Hold the outer ring of a servo motor's front bearing against its shoulder, so that this bearing fixes the shaft lengthwise. The ring is 52 mm outside; its rear face, the datum, stands 0.15 mm proud of the aluminium hub round it, and the bearing's width may fall 0.12 mm short. Four M3 threads lie in the hub's bosses on a 62 mm circle at 45 degrees to the motor's sides, a 32 mm shaft collar turns in the middle, and the winding begins 3.9 mm behind the datum. The winding is live, in a 400 V class motor, and earthed metal must stay at least 3 mm from it. The shaft can push with 98 N away from the shoulder, the place is dry, and 20,000 motors a year each need one.

With 3.9 mm to the winding, screw heads included, only a thin flat plate fits. It is stamped from C45 1.52 mm thick and zinc plated; low button heads end about 0.8 mm short of the plane where the winding begins. Only the coils' outer ends reach that plane, 40 mm from the axis; further in they slope back, and the heads lie between them. So the plate keeps 3.4 mm from the wire and the heads about 4 mm, where 3 mm is needed.

The bore is 46 mm, so the plate laps the ring by 3 mm all round and stays 7 mm clear of the turning collar. The outside is 72 mm, which leaves 3.3 mm of metal beyond the screw holes.

The plate touches the ring before it touches the hub. Tightening bends it down by the ring's 0.15 mm, and even the narrowest bearing is still nipped by 0.03 mm. A plate that met the hub first would leave the shaft loose lengthwise. The plate presses hardest beside its four screws, as four separate clips would, but it is one piece to stamp and fit in place of four. Holes of 3.4 mm let it settle without side load.

CAD program (CadQuery, mm):

```python
"""Bearing retainer."""

import cadquery as cq

CLEARANCE = {2: 2.4, 2.5: 2.9, 3: 3.4, 4: 4.5, 5: 5.5}
RETAINER_CIRCLE = 62
RETAINER_D, RETAINER_BORE, RETAINER_T = 72, 46, 1.52

result = (
    cq.Workplane("XY")
    .circle(RETAINER_D / 2)
    .circle(RETAINER_BORE / 2)
    .polarArray(RETAINER_CIRCLE / 2, 45, 360, 4)  # their heads lie between the coils
    .circle(CLEARANCE[3] / 2)
    .extrude(RETAINER_T)
)
```
